At the tail of a toy helicopter a lengthwise shaft must turn a crosswise axle. This is the gear on that axle; 500,000 a year.

The two axes cross at 90 degrees, and all distances are from that crossing. The driving gear is acetal, with 12 teeth of module 1 and a 20 degree pressure angle, and its middle lies 8 mm away along its own axis. The tail axle is cross-shaped, 4.8 mm over the tips with 1.8 mm arms. Along it, a fixed bracket ends at 3.9 mm and the tail rotor's hub starts at 8.1 mm; the gear has to work between them. Both rotors should turn at the same speed, and the shaft already turns as fast as the main rotor.

With the tail rotor held, a child's push puts 124 N·mm on the gear. It must slide on by hand and then stay put.

Equal speed means 12 teeth here too. Between bracket and rotor there are 4.2 mm, so the gear is 3.9 mm long, from 4.1 to 8.0 mm from the crossing.

The teeth taper towards the crossing over 1.5 mm of that length and run straight behind, trimmed to 13 mm across. A disc 11 mm across and 1 mm thick partly closes the gaps at the back and stiffens the teeth's roots. Each gear's teeth are thinned for a total backlash of 0.2 mm.

PA6 is chosen because nylon wears well against acetal. The load is high for so small a tooth: 124 / 5.25 = 23.6 N, and 23.6 / (2.1 × 0.875 × 0.30) = 43 MPa if one tooth takes it all. That is tolerable only as a short push, and has to be tested.

The cross hole grips two arm tips by 0.04 mm. The gear is injection moulded, parted through its back, and one core forms the hole.

The part in FreeCAD (millimetres):

```python
"""Bevel gear."""

import math
import FreeCAD as App
import Part
from FreeCAD import Vector

U = 8
PLAY = 0.2
THICK = U - PLAY
THIN = THICK / 2
BORE = 4.9
AXLE = 4.8
ARM = 1.8
ARM_FILLET = 0.4
GRIP = 0.04  # of an axle in a cross hole
LAND, SNUG = 0.6, 0.02  # a cross hole bears on the tips of two arms, and is snug on their flanks
RELIEF, RELIEF_FILLET = 2, 0.4  # its other slot clears the axle, so that the wall can spring oval
NECK = 7.2
MODULE, TEETH = 1, 12
PRESSURE_ANGLE, BACKLASH = 20, 0.2
PITCH_RADIUS, TOOTH = MODULE * TEETH / 2, 360 / TEETH
GEAR_RADIUS, GEAR_WIDTH = 6.5, 7
GEAR_TOE = U - GEAR_WIDTH / 2
BEVEL_BACK, BEVEL_BACK_RADIUS = 1, 5.5  # the disc behind the single bevel's teeth
BEVEL_PHASE = TOOTH / 4  # teeth to cross bore

ORIGIN, Z = Vector(0, 0, 0), Vector(0, 0, 1)


def cross_hole(thick):
    """The room of a cross hole along z. Two lands grip the arms along x; those along y are clear."""

    def slot(length, width):
        return Part.makeBox(length, width, thick, Vector(-length / 2, -width / 2, 0))

    def rod(diameter):
        # the seam lies between the slots
        return Part.makeCylinder(diameter / 2, thick).rotated(ORIGIN, Z, 45)

    def upright(shape):
        return [e for e in shape.Edges if e.BoundBox.ZLength > thick / 2]

    lands = slot(U, LAND).cut(rod(AXLE - GRIP))
    room = slot(U, ARM + SNUG).fuse(slot(RELIEF, U)).common(rod(BORE)).removeSplitter()
    outer = [e for e in upright(room) if abs(e.CenterOfMass.y) > ARM]
    room = room.makeFillet(RELIEF_FILLET, outer)
    inner = [e for e in upright(room) if abs(e.CenterOfMass.x) < RELIEF and abs(e.CenterOfMass.y) < ARM]
    room = room.makeFillet(ARM_FILLET, inner)
    return room.cut(lands)


def teeth(height):
    """Section of a mitre gear's spherical involute teeth at this height over the apex."""
    pitch = math.radians(45)
    base = math.asin(math.sin(pitch) * math.cos(math.radians(PRESSURE_ANGLE)))
    tip, root = (pitch + math.atan(k * MODULE * math.sin(pitch) / PITCH_RADIUS) for k in (1, -1.25))
    middle = (base + tip) / 2

    def involute(cone):
        return math.acos(math.cos(cone) / math.cos(base)) / math.sin(base) - math.acos(min(math.tan(base) / math.tan(cone), 1))

    def flank(cone, side, tooth):
        half = math.pi / 2 / TEETH - BACKLASH / 4 / PITCH_RADIUS + involute(pitch) - involute(max(cone, base))
        radius, angle = height * math.tan(cone), side * half + math.radians(tooth * TOOTH)
        return Vector(radius * math.cos(angle), radius * math.sin(angle), U - height)

    section = []
    for k in range(TEETH):
        section += [
            Part.LineSegment(flank(root, -1, k), flank(base, -1, k)),
            Part.Arc(flank(base, -1, k), flank(middle, -1, k), flank(tip, -1, k)),
            Part.LineSegment(flank(tip, -1, k), flank(tip, 1, k)),
            Part.Arc(flank(tip, 1, k), flank(middle, 1, k), flank(base, 1, k)),
            Part.LineSegment(flank(base, 1, k), flank(root, 1, k)),
            Part.LineSegment(flank(root, 1, k), flank(root, -1, (k + 1) % TEETH)),
        ]
    return Part.Wire([curve.toShape() for curve in section])


def flat_flanks(loft):
    """The loft with true planes for the upright flanks below the base cone, so that they can merge with those of the straight teeth."""
    faces = []
    for face in loft.Faces:
        u0, u1, v0, v1 = face.ParameterRange
        if abs(face.normalAt((u0 + u1) / 2, (v0 + v1) / 2).z) < 1e-6:
            corners = [v.Point for v in face.OuterWire.OrderedVertexes]
            face = Part.Face(Part.makePolygon(corners + corners[:1]))
        faces.append(face)
    skin = Part.makeCompound(faces)
    skin.sewShape()
    return Part.makeSolid(skin.Shells[0])


def bevel():
    """Teeth that run straight from the back at z = 0 to z = 2, then taper up to the toe at z = 3.5. The apex, where the axes cross, is at z = 8."""
    taper = flat_flanks(Part.makeLoft([teeth(height) for height in (PITCH_RADIUS, GEAR_TOE)], True, True))
    blank = Part.makeCylinder(GEAR_RADIUS, 2 * U, Vector(0, 0, -U)).rotated(ORIGIN, Z, TOOTH / 2)
    straight = Part.Face(teeth(PITCH_RADIUS)).extrude(Vector(0, 0, PITCH_RADIUS - U))
    return straight.fuse(taper).removeSplitter().common(blank)


hole = cross_hole(THIN).rotated(ORIGIN, Z, 90 - BEVEL_PHASE)

result = (
    bevel()
    .fuse(Part.makeCylinder(BEVEL_BACK_RADIUS, BEVEL_BACK))
    .fuse(Part.makeCylinder(NECK / 2, THIN))
    .cut(hole)
    .removeSplitter()
)
Part.show(result)
```
